Optical read heads hang through windows in a stage's moving parts and look down at a scale. This piece carries one head. Datum: the head's middle, on the seat.

- Head: 52 x 20 x 13 mm, 30 g, hanging below; M3 threads 6 mm deep in its back, 22 mm either side of the middle along its length. Its back must lie level with the seat
- Window in the seat: 61 mm long, 24 mm wide
- Seat: M3 threads 6 mm deep at (±27, ±20)
- Tightest place: a pocket 70 x 56 mm, 8 mm deep, corner radius 4.5 mm; nothing may stand above its rim
- The head has to come out from above with its holder
- Up to 20 m/s²; clean room
- Quantity: 160 a year

A flat plate does it: the head's back and the seat touch the same underside, so they lie level without any adjustment.

The plate is 68 x 54 mm, 1 mm clear of the pocket all round, with 4 mm corners. At 7 mm thick it stays 1 mm below the rim. All six M3 screws go in from above, in counterbores 3.5 mm deep, which hide their 3 mm heads and leave 3.5 mm to clamp. An 8 mm screw then engages 4.5 mm in threads 6 mm deep.

Four screws hold the plate beside the window and two hold the head, so plate and head lift out together. A 34 mm bore in the middle takes away about 17 g. The load is slight: 30 g at 20 m/s² is 0.6 N.

It is milled from aluminium plate and left bare.

The part in CadQuery (millimetres):

```python
"""Head holder."""

import cadquery as cq

CLEAR = {3: 3.4, 4: 4.5, 5: 5.5, 6: 6.6, 8: 9, 10: 11}
COUNTERBORE = {3: 6.5, 4: 8, 5: 9.5, 6: 11, 8: 14.5, 10: 19}
HEAD_SCREWS = [(-22, 0), (22, 0)]
HOLDER_L, HOLDER_W, HOLDER_T, HOLDER_BORE, HOLDER_SINK = 68, 54, 7, 34, 3.5
HOLDER_SCREWS = [(x, y) for x in (-27, 27) for y in (-20, 20)]

holder = (
    cq.Workplane("XY")
    .box(HOLDER_L, HOLDER_W, HOLDER_T, centered=(True, True, False))
    .edges("|Z")
    .fillet(4)
    .faces(">Z")
    .workplane(origin=(0, 0, HOLDER_T))
    .hole(HOLDER_BORE)
    .pushPoints(HOLDER_SCREWS + HEAD_SCREWS)
    .cboreHole(CLEAR[3], COUNTERBORE[3], HOLDER_SINK)
)

result = holder
```
